- Joins a servo motor to a gearbox housing and holds the input bearing. Datum z = 0: motor face.
- Motor: 110 mm pilot, 6 mm high; four M8 bolts on a 145 mm circle at 45°; 46 Nm reaction.
- Shaft clamp, turning: 60 mm over its screw head, z = 16 to 30. Its screw lies across the axis, 20 mm off it, at z = 23; a 5 mm hex key must reach it from the side, where a push-in sealing plug for a 16 mm hole then keeps splashes out.
- Input bearing: 55 x 13, z = 36 to 49, held both ways and sealed outside. A 36 mm collar turns behind it.
- Housing: sealed joint at z = 57, 110 mm bore, M6 threads 11.5 mm deep on a 126 mm circle at 35°.
- Ahead: a 40 mm shaft end, turning, from z = 52, with a retaining ring, 50 mm over its lugs, from z = 56.75; a fixed 86 mm boss from z = 58.5 and 107 mm rim from z = 70.
- Splashes, up to 90 °C, low mass. 400 a year.

This is the largest block of metal in the gearbox, so it is aluminium 6061: about 2.2 kg, where steel would be 6.3 kg. It is sawn from 140 mm square bar, turned from both ends, drilled, tapped and painted.

The motor side has a recess 7 mm deep for the 6 mm pilot, and M8 threads 18 mm deep, over two diameters. A 96 mm chamber clears the clamp, and a 16 mm side hole, which the plug shuts, lines up with its screw.

A 3 mm lip and a retaining-ring groove hold the bearing both ways. An O-ring groove in the seat seals its outer ring.

The 109.98 mm spigot centres the housing with 0.02 mm of play and carries the joint's O-ring. It is 12.5 mm long, which stops 0.5 mm short of the rim, and its 94 mm bore clears the boss by 4 mm a side. Counterbores 26.5 mm deep let M6 x 40 screws engage 9.5 mm.

The model, in build123d:

```python
"""Motor adapter."""

from build123d import *

INPUT_BEARING = INPUT_D, INPUT_OD, INPUT_W = 30, 55, 13  # 6006
CLIPS = {  # DIN 471 and 472, by seat: groove diameter, groove width, thickness, back, lug, eye
    30: (28.6, 1.6, 1.5, 3.5, 5, 2),
    35: (33, 1.6, 1.5, 3.9, 5.6, 2.5),
    40: (37.5, 1.85, 1.75, 4.4, 6, 2.5),
    55: (58, 2.15, 2, 5, 6.8, 2.5),
}
SEAL_DEPTH = 1.5
SEAL_GROOVE_W = 2.65
SEAL_AT = 3.5
M6, M8, M10 = 6, 8, 10
CORE = {M6: 5, M8: 6.8, M10: 8.5}  # tap drills
M6_HOLE = 6.6
M6_COUNTERBORE = 11
SLIP = 0.02
RECESS_G7 = 0.03
EDGE = 0.5
CORNERS, CORNER_ANGLE = 4, 45
LIP_T = 3
SPIGOT_D = 110
ADAPTER_W, ADAPTER_CORNER_D, ADAPTER_H = 140, 185, 57
RECESS_D, RECESS_H, MOTOR_CIRCLE, MOTOR_THREAD, MOTOR_DRILL = 110, 7, 145, 18, 22
CLAMP_ROOM_D, CLAMP_ROOM_H, INPUT_LIP_D = 96, 33, 50
SPIGOT_H = 12.5
SPIGOT_ID = 94
SEAL_D = SPIGOT_D - 2 * SEAL_DEPTH
SCREW_CIRCLE = 126
SCREW_ANGLE = 35
SCREW_SEAT = 26.5
PLUG_Y = 20
PLUG_Z = 23
ACCESS_D = 16
INPUT_Z = CLAMP_ROOM_H + LIP_T
STANDING = (Align.CENTER, Align.CENTER, Align.MIN)


def boss(d, start, end, mode=Mode.ADD):
    with Locations((0, 0, start)):
        Cylinder(d / 2, end - start, align=STANDING, mode=mode)


def bore(d, start, end):
    boss(d, start, end, Mode.SUBTRACT)


def groove(root_d, outer_d, start, width):
    with Locations((0, 0, start)):
        add(make_tube(root_d, outer_d, width), mode=Mode.SUBTRACT)


def seat_groove(seat_d, floor):
    """For the O-ring that seals a bearing's outer ring, and keeps it from creeping in warm aluminium."""
    bore(seat_d + 2 * SEAL_DEPTH, floor + SEAL_AT - SEAL_GROOVE_W / 2, floor + SEAL_AT + SEAL_GROOVE_W / 2)


def rims(part, *places):
    """The round edges at each (diameter, height)."""
    return [e for e in part.edges().filter_by(GeomType.CIRCLE) for d, z in places
            if abs(2 * e.radius - d) < 0.1 and abs(e.arc_center.Z - z) < 0.01]


def make_tube(inside, outside, length):
    with BuildPart() as tube:
        with BuildSketch():
            Circle(outside / 2)
            Circle(inside / 2, mode=Mode.SUBTRACT)
        extrude(amount=length)
    return tube.part


top = ADAPTER_H + SPIGOT_H
clip_d, clip_w = CLIPS[INPUT_OD][:2]
with BuildPart() as adapter:
    with BuildSketch():
        Rectangle(ADAPTER_W, ADAPTER_W)
        Circle(ADAPTER_CORNER_D / 2, mode=Mode.INTERSECT)
    extrude(amount=ADAPTER_H)
    boss(SPIGOT_D - SLIP, ADAPTER_H, top)
    groove(SEAL_D, SPIGOT_D, ADAPTER_H + SEAL_AT - SEAL_GROOVE_W / 2, SEAL_GROOVE_W)
    bore(RECESS_D + RECESS_G7, 0, RECESS_H)
    bore(CLAMP_ROOM_D, 0, CLAMP_ROOM_H)
    bore(INPUT_LIP_D, 0, top)
    bore(INPUT_OD + SLIP, INPUT_Z, top)  # housing seat 6006
    seat_groove(INPUT_OD, INPUT_Z)
    bore(clip_d, INPUT_Z + INPUT_W, INPUT_Z + INPUT_W + clip_w)
    bore(SPIGOT_ID, ADAPTER_H, top)
    with PolarLocations(MOTOR_CIRCLE / 2, CORNERS, CORNER_ANGLE):
        bore(M8, 0, MOTOR_THREAD)
        bore(CORE[M8], 0, MOTOR_DRILL)
    with PolarLocations(SCREW_CIRCLE / 2, CORNERS, SCREW_ANGLE):
        bore(M6_COUNTERBORE, 0, SCREW_SEAT)
        bore(M6_HOLE, 0, ADAPTER_H)
    with Locations(Location((0, PLUG_Y, PLUG_Z), (0, 90, 0))):  # the key's way to the clamp screw
        bore(ACCESS_D, 0, ADAPTER_W / 2)
    chamfer(rims(adapter, (SPIGOT_D, top), (RECESS_D, 0), (INPUT_OD, ADAPTER_H)), EDGE)

result = adapter.part
```
